This shaft drives a rover's rear wheel, which has a 12 mm hexagon socket 6 deep and is held by a central M4 screw. Counting inboard from the outer face of the outer bearing, two ball bearings (10 mm bore, inner rings 13.8 across) span the first 20 mm, and a coupling hub with a 10 mm bore and a set screw grips from 22.5 to 29; the floor of the wheel's socket is 9 mm outboard of the same face. The shaft must stay put endwise, carry 1.4 N m of torque and the 5.7 N m of bending from a wheel that slides into a kerb, and live outdoors without paint; the yearly need is six.

Wheel hexagon, shoulder and journal are one piece, so there is no loose hexagon and no cross pin to weaken the shaft. It is turned from 303 stainless, which needs no coating; the hexagon and flat are milled.

The journal is 9.99 mm and slips into the bearings. Bending gives 32 × 5,740 / (π × 10³) = 58 MPa, and torque adds only 7 MPa of shear. A 0.2 mm fillet eases the corner at the shoulder.

The collar is 13.5 across, just under the inner ring's 13.8, so it never rubs on the outer ring. Behind the bearings, a groove 9.6 across and 1.1 wide takes a standard circlip that holds the shaft endwise.

The last 6.5 mm has a flat 1 mm deep for the coupling's set screw. The outer end is tapped M4, 9 mm deep.

The model, in FreeCAD:

```python
"""Rear axle."""

import math

import FreeCAD as App
import Part
from FreeCAD import Vector

HEX_AF = 12
HUB_OFFSET = 7
REAR_TRACK = 424
JOURNAL_D, JOURNAL_PLAY, JOURNAL_FILLET, JOURNAL_FLAT = 10, 0.01, 0.2, 9
COLLAR_D, AXLE_NOSE, AXLE_HEX_L, AXLE_TAP, AXLE_DRILL = 13.5, 9, 6.5, 9, 11
GROOVE_D = 9.6
GROOVE_W = 1.1
REAR_JOURNAL = 20
REAR_SHOULDER_Y = REAR_TRACK / 2 + HUB_OFFSET - AXLE_NOSE
MOTOR_Y = 160
MOTOR_SHAFT_L = 20
OLDHAM_L = 22
OLDHAM_HUB = 6.5
OLDHAM_Y = MOTOR_Y + MOTOR_SHAFT_L + 1 + OLDHAM_HUB - OLDHAM_L
REAR_SHANK = REAR_SHOULDER_Y - OLDHAM_Y - OLDHAM_L + OLDHAM_HUB


def block(x0, x1, y0, y1, z0, z1):
    """A box between limits."""
    return Part.makeBox(x1 - x0, y1 - y0, z1 - z0, Vector(x0, y0, z0))


def polyline(*points):
    """The edges through (x, z) points in the XZ plane."""
    return Part.makePolygon([Vector(x, 0, z) for x, z in points]).Edges


journal = REAR_JOURNAL
shank = REAR_SHANK
flat = OLDHAM_HUB

r, collar, groove = (JOURNAL_D - JOURNAL_PLAY) / 2, COLLAR_D / 2, GROOVE_D / 2

# Half section, with the fillet between journal and collar drawn in
shaft_side = polyline((0, -shank), (r - 0.6, -shank), (r, 0.6 - shank), (r, -journal - GROOVE_W), (groove, -journal - GROOVE_W),
                      (groove, -journal), (r, -journal), (r, -JOURNAL_FILLET))
bend = JOURNAL_FILLET * (1 - math.sqrt(0.5))
fillet = Part.Arc(Vector(r, 0, -JOURNAL_FILLET), Vector(r + bend, 0, -bend), Vector(r + JOURNAL_FILLET, 0, 0)).toShape()
collar_side = polyline((r + JOURNAL_FILLET, 0), (collar, 0), (collar, AXLE_NOSE - 1), (collar - 1, AXLE_NOSE), (2, AXLE_NOSE),
                       (2, AXLE_NOSE - AXLE_TAP), (1.65, AXLE_NOSE - AXLE_TAP), (1.65, AXLE_NOSE - AXLE_DRILL),
                       (0, AXLE_NOSE - AXLE_DRILL - 1), (0, -shank))
section = Part.Face(Part.Wire(shaft_side + [fillet] + collar_side))
axle = section.revolve(Vector(0, 0, 0), Vector(0, 0, 1), 360)

# Hexagon on the nose
hex_z = AXLE_NOSE - AXLE_HEX_L
hex_r = (HEX_AF / 2 - 0.05) / math.cos(math.radians(30))
corners = [Vector(hex_r * math.cos(math.radians(60 * i)), hex_r * math.sin(math.radians(60 * i)), hex_z) for i in range(6)]
hexagon = Part.Face(Part.makePolygon(corners + corners[:1])).extrude(Vector(0, 0, AXLE_HEX_L))
axle = axle.cut(Part.makeCylinder(COLLAR_D, AXLE_HEX_L, Vector(0, 0, hex_z)).cut(hexagon))

# Flat at the end of the shank
axle = axle.cut(block(JOURNAL_FLAT - JOURNAL_D / 2, JOURNAL_D, -JOURNAL_D, JOURNAL_D, -shank, flat - shank))

result = axle.removeSplitter()
Part.show(result)
```
